- Needed: 20,000 a year, one for each servo motor.
- Job: carries the rotor's rear bearing and the encoder, and fills the opening through which the rotor was fitted.
- Datum: the rear bracket's back face and the shaft axis; plus is rearward; angles seen from the rear.
- Bracket: opening 84 H7, 11 mm deep; four M4 threads at radius 48, from 67.5° in steps of 90°.
- A cap gasket lies on the same face, outside a diameter of 108 mm.
- Bearing: 40 mm outside, from -24 to -12; its outer ring must slide. A wave washer behind it, 1.9 mm high when fitted, pushes with 70 N.
- A 20 mm coupling turns in the middle.
- Encoder: its plate rests at +11 on three M4 screws at radius 42.5, from 22.5° in steps of 120°; they enter 7 mm.
- Two thermostat leads pass in a grommet for an 8 mm hole and a 1.5 mm panel.
- Load: about 275 N radially.

Spigot and bearing seat must be concentric, because the rotor's gap depends on both. The A380 casting is therefore turned on these faces in one chucking. The spigot has 0.03 mm of play in the opening and is 8 mm long.

The bearing seat is a cup reaching forward from a 3 mm web. It is cut to G7, so the outer ring slides under the washer's 70 N when the shaft grows. Its floor is at -10.1, exactly the washer's fitted height behind the bearing. A 25 mm opening leaves 2.5 mm round the coupling.

The 106 mm rim is 4 mm thick and stays inside the gasket. Three cast posts, about 9 mm across, rise to the encoder's plane and are faced together; their threads are 8.2 mm deep. A 13 mm recess thins the web to 1.5 mm where the grommet snaps in.

CAD program (build123d, mm):

```python
"""Bearing holder."""

import functools
import math
from build123d import *

CORNER = 22.5  # angle of the first post for the encoder
CORE_Z, CORE_L = 42, 110
REAR_Z = CORE_Z + CORE_L
REAR_L = 66
BACK_Z = REAR_Z + REAR_L
TIE_ANGLE = 67.5
STOCK = 0.5  # on cast faces that are machined
TAP_DRILL = {2: 1.6, 3: 2.5, 4: 3.3, 5: 4.2}
CLEARANCE = {3: 3.4, 4: 4.5}
REAR_OPENING = 84
HOLDER_D, HOLDER_T, HOLDER_WEB, HOLDER_SPIGOT, HOLDER_PLAY = 106, 4, 3, 8, 0.03
HOLDER_SCREW_R = 48
REAR_BEARING, REAR_BEARING_Z = (17, 24.4, 40, 12), 194  # 6203
WAVE_HIGH = 1.9
HOLDER_MOUTH = REAR_BEARING_Z - 0.5 - BACK_Z
HOLDER_FLOOR = REAR_BEARING_Z + REAR_BEARING[3] + WAVE_HIGH - BACK_Z
HOLDER_OPENING = 25
POST_R, POST_H, POST_D = 42.5, 11, 9
GROMMET_R, GROMMET_ANGLE, GROMMET = 31.6, 52.5, (5, 8, 12, 1.8, 1.5)  # bore, hole, flange, flange thickness, panel
GROMMET_SEAT, GROMMET_SINK = 13, HOLDER_WEB - GROMMET[4]


def polar(r, angle):
    return r * math.cos(math.radians(angle)), r * math.sin(math.radians(angle))


def circle_of(r, first, count):
    return [polar(r, first + 360 * k / count) for k in range(count)]


def rise(length, angle):
    return length * math.tan(math.radians(angle))


def outline(corners, plane=Plane.XY):
    """A face through corners (u, v), or (u, v, radius) where they are rounded."""
    with BuildSketch() as face:
        Polygon(*[c[:2] for c in corners], align=None)
        for c in corners:
            if len(c) == 3:
                fillet(face.vertices().sort_by_distance((c[0], c[1], 0))[0], c[2])
    return plane * face.sketch


def section(corners):
    """Half a section for turning about z, from corners (r, z)."""
    return outline(corners, Plane.XZ)


def drilling(*steps):
    """A blind hole down from z = 0 in steps (diameter, depth); it ends in the drill's point."""
    corners, top = [(0, 0)], 0
    for d, depth in steps:
        corners += [(d / 2, -top), (d / 2, -depth)]
        top = depth
    with BuildPart() as hole:
        revolve(section([*corners, (0, -top - rise(d / 2, 20))]), Axis.Z)
    return hole.part


def forward(points, z):
    return [Location((x, y, z)) for x, y in points]


LOW = (Align.CENTER, Align.CENTER, Align.MIN)
HIGH = (Align.CENTER, Align.CENTER, Align.MAX)
HOLDER_SCREWS = circle_of(HOLDER_SCREW_R, TIE_ANGLE, 4)
POSTS = circle_of(POST_R, CORNER, 3)
GROMMET_AT = polar(GROMMET_R, GROMMET_ANGLE)


@functools.cache
def holder_casting():
    """The rear bearing's holder as it leaves the die."""
    rim, spigot, seat, opening = HOLDER_D / 2, REAR_OPENING / 2, REAR_BEARING[2] / 2, HOLDER_OPENING / 2
    web, floor = HOLDER_T - HOLDER_WEB, HOLDER_FLOOR + HOLDER_WEB
    with BuildPart() as casting:
        revolve(section([(opening + 0.2, floor), (opening, HOLDER_FLOOR - STOCK), (seat - 0.9, HOLDER_FLOOR - STOCK, 0.8), (seat - 0.3, HOLDER_MOUTH - STOCK), (seat + 3.8, HOLDER_MOUTH - STOCK, 1),
                         (seat + 4.8, web, 1), (spigot - 3.6, web, 1), (spigot - 3.1, -HOLDER_SPIGOT - STOCK), (spigot + 0.3, -HOLDER_SPIGOT - STOCK), (spigot + 0.6, -STOCK, 0.8),
                         (rim + 0.3, -STOCK), (rim + STOCK, HOLDER_T), (seat + 0.8, HOLDER_T, 1.5), (seat + 0.2, floor, 1.5)]), Axis.Z)
        with Locations(*forward(POSTS, HOLDER_T)):
            Cone(POST_D / 2 + 0.3, POST_D / 2 - 0.1, POST_H + STOCK - HOLDER_T, align=LOW)  # posts for the encoder
        fillet([e for e in casting.edges().filter_by_position(Axis.Z, HOLDER_T - 0.01, HOLDER_T + 0.01) if e.radius < POST_D], 0.8)
    return casting.part


spigot, seat = (REAR_OPENING - HOLDER_PLAY) / 2, REAR_BEARING[2] / 2
with BuildPart() as holder:
    add(holder_casting())
    # bearing seat G7, spigot and flange, turned in one chucking
    revolve(section([(0, HOLDER_FLOOR), (seat + 0.01, HOLDER_FLOOR), (seat + 0.01, HOLDER_MOUTH + 0.5), (seat + 0.51, HOLDER_MOUTH), (seat + 8, HOLDER_MOUTH), (seat + 8, -HOLDER_SPIGOT),
                     (spigot - 0.6, -HOLDER_SPIGOT), (spigot, 0.6 - HOLDER_SPIGOT), (spigot, 0), (HOLDER_D, 0), (HOLDER_D, HOLDER_MOUTH - 1), (0, HOLDER_MOUTH - 1)]), Axis.Z, mode=Mode.SUBTRACT)
    with Locations((0, 0, POST_H)):
        Cylinder(HOLDER_D / 2, POST_H - HOLDER_MOUTH, align=HIGH, mode=Mode.INTERSECT)  # rim and posts, turned first
    with Locations(*HOLDER_SCREWS):
        Hole(CLEARANCE[4] / 2)
    with Locations((*GROMMET_AT, HOLDER_T)):
        CounterBoreHole(GROMMET[1] / 2, GROMMET_SEAT / 2, GROMMET_SINK)
    with Locations(*forward(POSTS, POST_H)):
        add(drilling((4, 8.2), (TAP_DRILL[4], 9.4)), mode=Mode.SUBTRACT)

result = holder.part
```
